Air from a robot vacuum's filter has to get from a port in the bin's housing to the eye of the fan. Design the duct between them.

Origin: the fan's axis, on top of the chassis floor. The fan's eye is 30 mm across and faces down, 17.5 mm above the floor; a soft seal needs a flat surface 1.5 mm below it. The housing's wall stands upright 40 mm ahead of the axis. Its port spans 23 mm left to 21 mm right of the axis and 4 to 14 mm of height. Low ribs on the chassis leave room from 27.3 mm left to 26.3 mm right, and 26.3 mm behind.

The fan pulls 3.5 kPa and runs an hour a day. Leaks cost suction. 100,000 a year.

The chassis floor can serve as the duct's underside, so I mould only a roof with walls, open below, and glue its foot to the floor. It then leaves the mould straight, without slides.

The roof's top is at 16 mm, 1.5 mm under the fan, with a 31 mm hole round the eye. Inside, the height is 14.4 mm and the width about 50 mm, or some 710 mm², the same as the eye's 707. The narrowest place therefore stays the given port.

With 1.6 mm ABS, suction loads the roof to about 0.5 x 0.0035 x 50² / 1.6² = 1.7 MPa, which is little. The two rear corners have a radius of 24 mm and turn the air round under the eye. The front is open toward the port, and the opening's sides lean 3.5 degrees so that the mould's halves can shut there. The foot fits between the ribs with 0.3 mm of play, which places it for gluing. The front needs glue too: pushed up against the housing's wall, it still stands off by 16 x tan 0.6° = 0.17 mm at the top because of its draft, and the fan would draw air in there. A bead of gap-filling glue along the roof's front edge and down both sides of the opening closes it.

The part in build123d (millimetres):

```python
"""Fan duct. Counted from the room's floor under the robot's centre: the brief's origin is at (106, 68, 18), -x is ahead and -y is left."""

from math import atan2, cos, radians, tan
from build123d import *

THIN = 1.6
DRAFT, DEEP, SHUT = 1.0, 0.6, 3.5  # degrees: usual, on deep walls, and at edges where steel shuts on steel
THIN_CORNER = THIN / 2
FLOOR_TOP = 18
BIN_WELL_X = (-8, 66)
FAN_PORT_Y = (45, 89)
FAN_AT = (106, 68)
FAN_INLET = 30
DUCT_TOP = 34


def disc(diameter, at=(0, 0)):
    return lambda inset: Wire.make_circle(diameter / 2 - inset, Plane((*at, 0)))


def rounded(*corners):
    """A polygon through corners (x, y, radius)."""
    area = sum(a[0] * b[1] - a[1] * b[0] for a, b in zip(corners, corners[1:] + corners[:1]))
    corners = corners if area > 0 else corners[::-1]

    def wire(inset):
        turns = []
        for before, (x, y, radius), after in zip(corners[-1:] + corners[:-1], corners, corners[1:] + corners[:1]):
            corner = Vector(x, y)
            come, go = (corner - Vector(*before[:2])).normalized(), (Vector(*after[:2]) - corner).normalized()
            turn = atan2(come.cross(go).Z, come.dot(go))
            inward, hand = Vector(-come.Y - go.Y, come.X + go.X).normalized(), 1 if turn > 0 else -1
            corner += inward * (inset / cos(turn / 2))
            radius = max(radius - hand * inset, 0.2) if radius else 0
            reach = radius * tan(abs(turn) / 2)
            turns.append((corner - come * reach, corner + inward * (hand * radius * (1 / cos(turn / 2) - 1)), corner + go * reach))
        return chain(turns)
    return wire


def chain(turns):
    """Arcs (start, middle, end) and the lines between them."""
    edges = []
    for (start, middle, end), following in zip(turns, turns[1:] + turns[:1]):
        if (end - start).length > 1e-6:
            edges.append(Edge.make_three_point_arc(start, middle, end))
        edges.append(Edge.make_line(end, following[0]))
    return Wire(edges)


def rect(x0, x1, y0, y1, radius=0):
    return rounded((x0, y0, radius), (x1, y0, radius), (x1, y1, radius), (x0, y1, radius))


def drafted(outline, z0, z1, draft=DRAFT, inset=0, on=Plane.XY, corner=0):
    """The outline, true at z0 and drawn in by the draft toward z1, where its edge has the corner's radius."""
    first = outline(inset).moved(Pos(0, 0, z0))
    if draft:
        body = Solid.make_loft([first, outline(inset + abs(z1 - z0) * tan(radians(draft))).moved(Pos(0, 0, z1))], ruled=True)
    else:
        body = Solid.extrude(Face(first), (0, 0, z1 - z0))
    if corner:
        body = body.fillet(corner, body.faces().sort_by(Axis.Z, reverse=z1 > z0)[0].edges())
    return body.moved(on.location)


def pad(outlines, z0, z1, draft=DRAFT, inset=0, on=Plane.XY, mode=Mode.ADD, corner=0):
    add([drafted(outline, z0, z1, draft, inset, on, corner) for outline in (outlines if isinstance(outlines, list) else [outlines])], mode=mode)


def pocket(outlines, z0, z1, draft=DRAFT, inset=0, on=Plane.XY, corner=0):
    pad(outlines, z0, z1, draft, inset, on, Mode.SUBTRACT, corner)


def holes(places, diameter, z0, z1, draft=0, on=Plane.XY):
    pocket([disc(diameter, at) for at in places], z0, z1, draft, on=on)


FAN_DUCT = rounded((BIN_WELL_X[1], FAN_PORT_Y[0] - 4, 0), (FAN_AT[0] + 26, FAN_PORT_Y[0] - 4, 24), (FAN_AT[0] + 26, FAN_PORT_Y[1] + 5, 24), (BIN_WELL_X[1], FAN_PORT_Y[1] + 5, 0))


def fan_duct_mouth():
    return drafted(rect(BIN_WELL_X[1], BIN_WELL_X[1] + 4, FAN_PORT_Y[0] - 1, FAN_PORT_Y[1] + 1), DUCT_TOP - THIN, FLOOR_TOP, -SHUT)


with BuildPart() as duct:
    pad(FAN_DUCT, FLOOR_TOP, DUCT_TOP, DEEP)
    pocket(FAN_DUCT, FLOOR_TOP, DUCT_TOP - THIN, DEEP, THIN, corner=THIN_CORNER)
    add(fan_duct_mouth(), mode=Mode.SUBTRACT)
    holes([FAN_AT], FAN_INLET + 1, DUCT_TOP - THIN, DUCT_TOP)

result = duct.part
```
